Close the top of a machine guard so that no hand or dust gets in, but light does. We build twelve a year.

The guard's top is a flat steel frame, 1100 mm wide and 1200 deep outside, of 30 mm tube. A further 30 mm tube crosses it from side to side, 100 to 130 mm behind the middle. M5 threads are set flush in the two side tubes: from the frame's centre they lie at X ±535 and Y -520, 0 and +520. The pan-head screws have 9.5 mm heads.

It bears only its own weight; nobody climbs on it. It is fitted at about 20 °C, and the hall varies from 10 to 35 °C. The total height allows up to 10 mm here.

Light has to come through, so this is one clear sheet of cast acrylic, 5 mm thick, laser-cut to the frame's 1100 × 1200 mm with 3 mm corner radii. The laser cuts the outline and all six holes in one pass.

Heat decides the holes. Acrylic grows about 0.058 mm per metre and kelvin more than steel. The corner screws are 746 mm from the middle, so 15 K moves the sheet there by 0.65 mm. Holes of Ø7 round M5 screws allow 1 mm, and the 9.5 mm heads still cover them.

The sheet weighs 7.9 kg. Its longest free span is 670 mm, from the front tube to the cross tube. Taken as a simple strip, it sags by 5 mm there under its own weight; the side tubes reduce that. A thicker sheet would only add mass.

The part in FreeCAD (millimetres):

```python
"""Roof."""

import FreeCAD as App
import Part
from FreeCAD import Vector

UP = (0, 0, 1)


def grid(xs, ys):
    return [(x, y) for x in xs for y in ys]


def both(size):
    return (-size, size)


def level(points, z):
    return [(x, y, z) for x, y in points]


WIDTH, DEPTH = 1100, 1200
TUBE = 30
PANE_T = 5
ROOF_BOLTS = grid(both((WIDTH - TUBE) / 2), (-520, 0, 520))
PANE_HOLE = 7  # round M5 screws: the sheet can grow 1 mm each way from its middle, which is 23 K at the corner screws


def holes(shape, points, way, d, depth):
    """Holes into a face that looks along way."""
    if not points:
        return shape
    into = Vector(*way) * -1
    return shape.cut([Part.makeCylinder(d / 2, depth, Vector(*p), into) for p in points])


def plate(xs, ys, thickness, corner=3, z=0):
    box = Part.makeBox(xs[1] - xs[0], ys[1] - ys[0], thickness, Vector(xs[0], ys[0], z))
    upright = [e for e in box.Edges if e.BoundBox.ZLength > thickness / 2]
    return box.makeFillet(corner, upright)


def centred_plate(size, thickness, corner=3, z=0):
    return plate(both(size[0] / 2), both(size[1] / 2), thickness, corner, z)


roof = centred_plate((WIDTH, DEPTH), PANE_T)
roof = holes(roof, level(ROOF_BOLTS, PANE_T), UP, PANE_HOLE, PANE_T)

result = roof
Part.show(result)
```
